- Encloses the live joints of a 230 V, 15 A wall plug and anchors its cable.
- Datum: plug axis and front face.
- Faceplate, PBT: a cup 33 mm across inside, open to the rear, from 2.5 to 8 mm behind the face. Pin tails end 12 mm behind it, with cores welded on. A thermistor, 4 mm across, is glued in opposite the earth pin, 9 mm from the plug axis; it ends 8.5 mm behind the face, and its leads join the cores.
- Cable: 10.5 mm TPU jacket, leaving square to the plug axis, 18 mm behind the face. The jacket starts 24.5 mm from the plug axis. A brass clip, 12 mm across, is crimped on it from 26 to 31 mm.
- A soft TPU body is moulded over this part afterwards and must not pull off or twist. Its outside gives the room: head 39.4 mm across, its back 26 mm behind the face at the plug axis; tail 19.2 mm across, its back 27.6 mm behind the face.
- A 100 N pull on the cable must not reach the welds.
- Sheltered from rain, but handled with wet hands. 30,000 plugs a year.

Welded cores can't take a pull, so something rigid must tie the cable to the faceplate. I inject a solid body of hard TPU round the whole joint. It bonds to the cable's TPU jacket and leaves no cavity where water could collect round the pins.

The neck runs to 35 mm from the plug axis, 4 mm past the clip. A pull presses the clip's edge against that plastic: π/4 x (12² - 10.5²) = 26.5 mm², so 100 N is 3.8 MPa.

The head fills the faceplate's cup, continues 33 mm across and closes in a dome 24 mm behind the face. That leaves 2 mm for the soft body at the back and about 3 mm at the sides. 

The neck grows from 12.5 mm in the head to 15 mm at its end, so the soft body can't slide off along the cable. A 6 mm pocket in the head's side keys it as well.

The model, in FreeCAD:

```python
"""Inner mould. A solid first shot of hard TPU round the welded cores and the clip; it bonds to the sheath and seals the pins."""

import FreeCAD as App
import Part
from FreeCAD import Vector
from math import hypot, pi, radians, tan


def around(angle, radius, turn=0):
    """A place at radius from the plug's axis, turned about itself."""
    z = Vector(0, 0, 1)
    return App.Placement(Vector(), App.Rotation(z, angle)) * App.Placement(Vector(radius, 0, 0), App.Rotation(z, turn))


CABLE_D, SHEATH_T, PLAY = 10.5, 1, 0.4
PLUG_STRIP = -24.5
PIN_T, POWER_PIN_W, EARTH_PIN_W = 1.6, 6.35, 9
PIN_TAIL = -12
EARTH_ANGLE = -30
PIN_PLACES = {"L": around(EARTH_ANGLE + 120, 7.9, 90),
              "N": around(EARTH_ANGLE - 120, 7.9, 90),
              "PE": around(EARTH_ANGLE, 10.3)}
SENSOR_PLACE, SENSOR_D, SENSOR_L = around(EARTH_ANGLE + 180, 9), 4, 6
FACE_T, FACE_RIM = 2.5, 8
BOSS_L = 2.8
INNER_D, INNER_DOME_Z, INNER_DEPTH, INNER_NECK_D, INNER_NECK_Y = 33, -12.5, 24, 15, -35
INNER_KEY = App.Placement(Vector(INNER_D / 2, 4, -15.5), App.Rotation(Vector(0, 1, 0), -90))  # a pocket that keys the outer mould
CLIP_D = 12
CLIP_L = 5
CLIP_Y = -31
PLUG_CABLE_Z = -18
PLUG_CORES = {"L": (PIN_PLACES["L"].multVec(Vector(0, 0, PIN_TAIL)), (0, -1, -0.9), (0, -14, -2.1)),
              "N": (PIN_PLACES["N"].multVec(Vector(0, 0, PIN_TAIL)), (0.5, -1, -0.5), (-1.8, -21, 1.1)),
              "PE": (PIN_PLACES["PE"].multVec(Vector(1.5, 0, PIN_TAIL)), (-1, -0.1, -0.6), (1.8, -17, 1.1)),
              "ntc": (SENSOR_PLACE.multVec(Vector(0, 0, -FACE_T - SENSOR_L)), (0, 0, -1), (-2.3, -16, -1.4))}
CORE_D = 3.9


def peg(d, z0, z1, draft=0.6):
    """A round post or hole, d across at z0, that narrows toward z1."""
    high = abs(z1 - z0)
    return Part.makeCone(d / 2, d / 2 - high * tan(radians(draft)), high, Vector(0, 0, z0), Vector(0, 0, z1 - z0))


def rounded(width, depth, r, z):
    """Outline of a rectangle with round corners, at height z."""
    x, y = width / 2 - r, depth / 2 - r
    arcs = [Part.makeCircle(r, Vector(cx, cy, z), Vector(0, 0, 1), angle, angle + 90)
            for cx, cy, angle in ((x, y, 0), (-x, y, 90), (-x, -y, 180), (x, -y, 270))]
    edges = []
    for arc, following in zip(arcs, arcs[1:] + arcs[:1]):
        edges += [arc, Part.makeLine(arc.Vertexes[-1].Point, following.Vertexes[0].Point)]
    return Part.Wire(edges)


def pin_boss(width, depth):
    inset = BOSS_L * tan(radians(0.6))
    return Part.makeLoft([rounded(width, depth, 1, -FACE_T),
                          rounded(width - 2 * inset, depth - 2 * inset, 1 - inset, -FACE_T - BOSS_L)], True, True)


def pin_tail(width):
    """The part of a wall pin that stands behind the faceplate."""
    tail = Part.makeBox(width, PIN_T, -FACE_T - PIN_TAIL, Vector(-width / 2, -PIN_T / 2, PIN_TAIL))
    corners = [e for e in tail.Edges
               if e.CenterOfMass.z < PIN_TAIL + 0.01 and abs(e.CenterOfMass.x) > width / 2 - 0.01]
    return tail.makeFillet(0.8, corners)


PLUG_TAIL = App.Placement(Vector(0, 0, PLUG_CABLE_Z), App.Rotation(Vector(1, 0, 0), -90))  # z runs up the tail


def wired_plug():
    """Pin bosses, pins, glued thermistor, clip and the cable's end, as they lie in the tools."""
    shapes = []
    for net, width, margin in (("L", POWER_PIN_W, 4), ("N", POWER_PIN_W, 4), ("PE", EARTH_PIN_W, 5)):
        for shape in (pin_boss(width + margin, PIN_T + 4), pin_tail(width)):
            shapes.append(shape.transformed(PIN_PLACES[net].toMatrix()))
    for shape in (peg(SENSOR_D + 4, -FACE_T, -FACE_T - BOSS_L),
                  peg(SENSOR_D + 1.5 * PLAY, -FACE_T, -FACE_T - SENSOR_L)):
        shapes.append(shape.transformed(SENSOR_PLACE.toMatrix()))
    for shape in (Part.makeCylinder(CLIP_D / 2, CLIP_L, Vector(0, 0, CLIP_Y)),
                  Part.makeCylinder(CABLE_D / 2, 75, Vector(0, 0, PLUG_STRIP), Vector(0, 0, -1))):
        shapes.append(shape.transformed(PLUG_TAIL.toMatrix()))
    return shapes


def plug_cores():
    bundle = peg(CABLE_D - 2 * SHEATH_T, PLUG_STRIP - 0.5, -9, -0.6)  # where they lie bundled
    shapes = [bundle.transformed(PLUG_TAIL.toMatrix())]
    for start, heading, (x, y, z) in PLUG_CORES.values():
        heading = Vector(*heading).normalize()
        weld = start - heading * 1.5
        finish = Vector(x, y, PLUG_CABLE_Z + z)
        bundled = Part.makeLine(finish, Vector(x, PLUG_STRIP - 1, PLUG_CABLE_Z + z))
        path = Part.Wire([Part.makeLine(weld, start), *lay(start, heading, finish, Vector(0, -1, 0)), bundled])
        profile = Part.Wire([Part.makeCircle(CORE_D / 2, weld, heading)])
        shapes.append(path.makePipeShell([profile], True, False))
    return shapes


def inner_form():
    r = INNER_D / 2
    dome = Part.Ellipse(Vector(r, 0, INNER_DOME_Z), Vector(0, 0, -INNER_DEPTH), Vector(0, 0, INNER_DOME_Z))
    sides = Part.makePolygon([Vector(0, 0, -INNER_DEPTH),
                              Vector(0, 0, -FACE_T),
                              Vector(r - (FACE_RIM - FACE_T) * tan(radians(1)), 0, -FACE_T),
                              Vector(r, 0, -FACE_RIM),
                              Vector(r, 0, INNER_DOME_Z)])
    profile = Part.Wire([dome.toShape(0, pi / 2), *sides.Edges])
    body = Part.Face(profile).revolve(Vector(0, 0, 0), Vector(0, 0, 1), 360)
    neck = peg(INNER_NECK_D, INNER_NECK_Y, -6, 2.5).transformed(PLUG_TAIL.toMatrix())
    key = peg(6, 0, 12, 2).transformed(INNER_KEY.toMatrix())
    return body.fuse(neck).removeSplitter().cut(key)


def tangent_arc(start, heading, finish):
    chord = finish - start
    way = Vector(chord).normalize()
    through = start + (heading + way) * (chord.Length / 2 / (1 + heading.dot(way)))
    return Part.Arc(start, through, finish).toShape()


def lay(start, heading, finish, arrival):
    """Two tangent arcs from start to finish."""
    leg = finish - start
    along = leg.dot(heading + arrival)
    reach = leg.dot(leg) / (along + hypot(along, (heading - arrival).Length * leg.Length))
    middle = start + (leg + (heading - arrival) * reach) * 0.5
    way = (leg - (heading + arrival) * reach).normalize()
    return [tangent_arc(start, heading, middle), tangent_arc(middle, way, finish)]


result = inner_form().cut(wired_plug()).cut(plug_cores()).removeSplitter()
Part.show(result)
```
